A snow plough's blade is turned by hand to cast snow left or right. Design the fixed plate under the turning one; 200 a year.

Datum: the blade's upright pivot axis, x forward.
- Below: two 40 mm square tubes in one plane. Their centre lines are 50 mm either side of the axis at x = 0 and spread by 15° each toward the rear. The tubes end 6 mm behind the pivot. This part joins them.
- Above: the turning plate slides on its top face. M12 bolts hold that plate at x = 0 and x = −50 mm.
- A lock pin, 13.8 mm across, drops in from above at 88 mm radius behind the pivot. It must hold the blade straight and at 25° either way.
- Load on the pin: 5.8 kN sideways.
- A blade that springs back strikes the turning plate with an estimated 5.3 kN at each of two points, x = −77, y = ±156 mm.
- Slush, grit, salt.

The part is a flat sliding face with holes, so it is laser-cut from 5 mm plate and welded to the tubes. Its sides run parallel to them, 12 mm outside their centre lines, which leaves a ledge on each tube for the weld. It reaches 113 mm behind the pivot, and a 24 mm radius carries it round the pivot in front.

Three 14.5 mm holes lie on the 88 mm radius, at 0 and 25° either way. The 0.7 mm of play lets a cold, gritty pin drop in. Between the holes 23.6 mm of metal remains, and 5.8 kN on 13.8 × 5 mm is 84 MPa.

The two bolts pass through 12.5 mm holes. They and the rear edge take the tipping when the blade springs back. That blow is only an estimate, so I choose S355 instead of a thicker mild steel plate. Paint protects it, and will wear where the upper plate slides.

The model, in FreeCAD:

```python
"""Deck. Joins the two tubes' front ends, and carries the turning plate. The origin lies 502 mm behind the pivot axis, on the deck's underside; x points forward, z up."""

import FreeCAD as App
import Part
from FreeCAD import Vector
from math import acos, atan2, cos, degrees, hypot, radians, sin, tan

PLATE = 5
TUBE = 40
DECK_REAR = 389
DECK_NOSE_R = 24
BEAM_X = 90
BRACE_Y = 155
BRACE_ANGLE = 15
PIVOT_X, GUIDE_R, LOCK_R, ANGLE = 502, 50, 88, 25  # the pivot stands close behind the blade's cutting edge, so the angled blade hardly shifts sideways
SWIVEL_BOLT_HOLE = 12.5
LOCK_D = 14


def polar(r, angle, centre=(0, 0)):
    return Vector(centre[0] + r * cos(radians(angle)), centre[1] + r * sin(radians(angle)), 0)


def on_brace(x):
    return BRACE_Y - (x - BEAM_X - TUBE / 2) * tan(radians(BRACE_ANGLE))


LOCK_HOLES = [polar(LOCK_R, 180 + a, (PIVOT_X, 0)) for a in (-ANGLE, 0, ANGLE)]


def outline(*corners):
    """The face inside a string pulled anticlockwise round circles (x, y, r)."""
    corners = list(corners)
    following = corners[1:] + corners[:1]
    sides = []
    for (x0, y0, r0), (x1, y1, r1) in zip(corners, following):
        sides.append(degrees(atan2(y1 - y0, x1 - x0) - acos((r0 - r1) / hypot(x1 - x0, y1 - y0))))
    edges = []
    for (x0, y0, r0), (x1, y1, r1), a0, a1 in zip(corners, following, sides, sides[1:] + sides[:1]):
        start, end = polar(r0, a0, (x0, y0)), polar(r1, a0, (x1, y1))
        middle = polar(r1, a0 + (a1 - a0) % 360 / 2, (x1, y1))
        edges.append(Part.LineSegment(start, end).toShape())
        edges.append(Part.Arc(end, middle, polar(r1, a1, (x1, y1))).toShape())
    return Part.Face(Part.Wire(edges))


side = [(x, on_brace(x), 12) for x in (DECK_REAR + 12, PIVOT_X - 22)]
deck = outline(*[(x, -y, r) for x, y, r in side], (PIVOT_X, 0, DECK_NOSE_R), *side[::-1]).extrude(Vector(0, 0, PLATE))
for x in (PIVOT_X, PIVOT_X - GUIDE_R):
    deck = deck.cut(Part.makeCylinder(SWIVEL_BOLT_HOLE / 2, PLATE, Vector(x, 0, 0)))
for p in LOCK_HOLES:
    deck = deck.cut(Part.makeCylinder((LOCK_D + 0.5) / 2, PLATE, p))

result = deck
Part.show(result)
```
